Needed: the end cap for the air actuator of a small vacuum valve, two to a pumping station. A spring in the actuator shuts the valve. Depths are from the barrel's end face.

- Barrel: M42×1.5 thread down to 7 mm, then a relief 42.3 mm across down to 10 mm, ending at a ledge round its 40 mm bore.
- The spring, 23.1 mm inside and 29.5 mm outside, bears on the cap at 10 mm. It is 45 mm long when the valve is shut and 33 mm when open, and needs guiding.
- The piston's 22.5 mm boss lies at 52 mm and must be stopped at 40 mm. An M6 nut, 10 mm across flats, stands on it, and the spindle's tip rises 9 mm above it.
- Spring and stop together push outward with up to 825 N.
- The spring's room must breathe.
- On one side, a switch lies on the end face from 18 mm off the axis outward.
- 240 caps a year.

One turned piece of 6061-T6 closes the barrel, guides the spring and stops the piston. Its threaded disc is 10 mm thick: it seats on the ledge and ends flush with the barrel, so the switch can lie over its edge.

A sleeve reaches 30 mm inward from the disc, to the 40 mm depth where the piston must stop. It is 21 mm outside, about 1 mm clear of the spring all round, and keeps the coils from bowing sideways. Its 13 mm bore takes in the nut, which measures 11.5 mm over its corners, and the spindle's tip. The boss therefore lands on the sleeve's rim and the nut touches nothing.

Two 3 mm holes on a 33 mm circle take a pin spanner and let the spring's room breathe. They begin 15 mm from the axis, just outside the spring's 14.75 mm, so the coils don't cover them.

The outer face has two low steps, 29 and 23 mm across, which stay clear of the switch.

CAD program (CadQuery, mm):

```python
"""Actuator cap. Its sleeve guides the spring and stops the piston; the spanner holes vent the spring's room.

The origin is on the disc's inner face, 10 mm below the barrel's end face; z points outward.
"""

import cadquery as cq

END_CAP_D, END_CAP_L = 42, 10
END_STEP_D, END_STEP_L = 29, 1.5
END_BOSS_D, END_BOSS_L = 23, 3
ANGLE_TOP = 38
ANGLE_STROKE = 12
BONNET_T = 10
ACTUATOR_Z = ANGLE_TOP + BONNET_T
ACTUATOR_L = 73
ACTUATOR_END = ACTUATOR_Z + ACTUATOR_L
STOP_BORE = 13
SPANNER_HOLE_D = 3
SMALL_PISTON_Z, SMALL_PISTON_L = 56, 10
SPRING_PILOT_D, SPRING_PILOT_L = 22.5, 3
CLOSING_SPRING_L = ACTUATOR_END - END_CAP_L - SMALL_PISTON_Z - SMALL_PISTON_L  # 6.5 active coils, 70 free: 226 N shut, 334 open

stop = SPRING_PILOT_L + ANGLE_STROKE - CLOSING_SPRING_L

piece = cq.Workplane("XY").circle(END_CAP_D / 2).extrude(END_CAP_L).edges("%CIRCLE").chamfer(0.6)
for diameter, length in ((END_STEP_D, END_STEP_L), (END_BOSS_D, END_BOSS_L)):
    piece = piece.union(
        cq.Workplane("XY", origin=(0, 0, END_CAP_L)).circle(diameter / 2).extrude(length)
    )
piece = piece.union(
    cq.Workplane("XY", origin=(0, 0, stop))
    .circle((SPRING_PILOT_D - 1.5) / 2)
    .circle(STOP_BORE / 2)
    .extrude(-stop)
)
piece = piece.cut(
    cq.Workplane("XY").polarArray(33 / 2, 0, 360, 2).circle(SPANNER_HOLE_D / 2).extrude(END_CAP_L)
)

result = piece
```
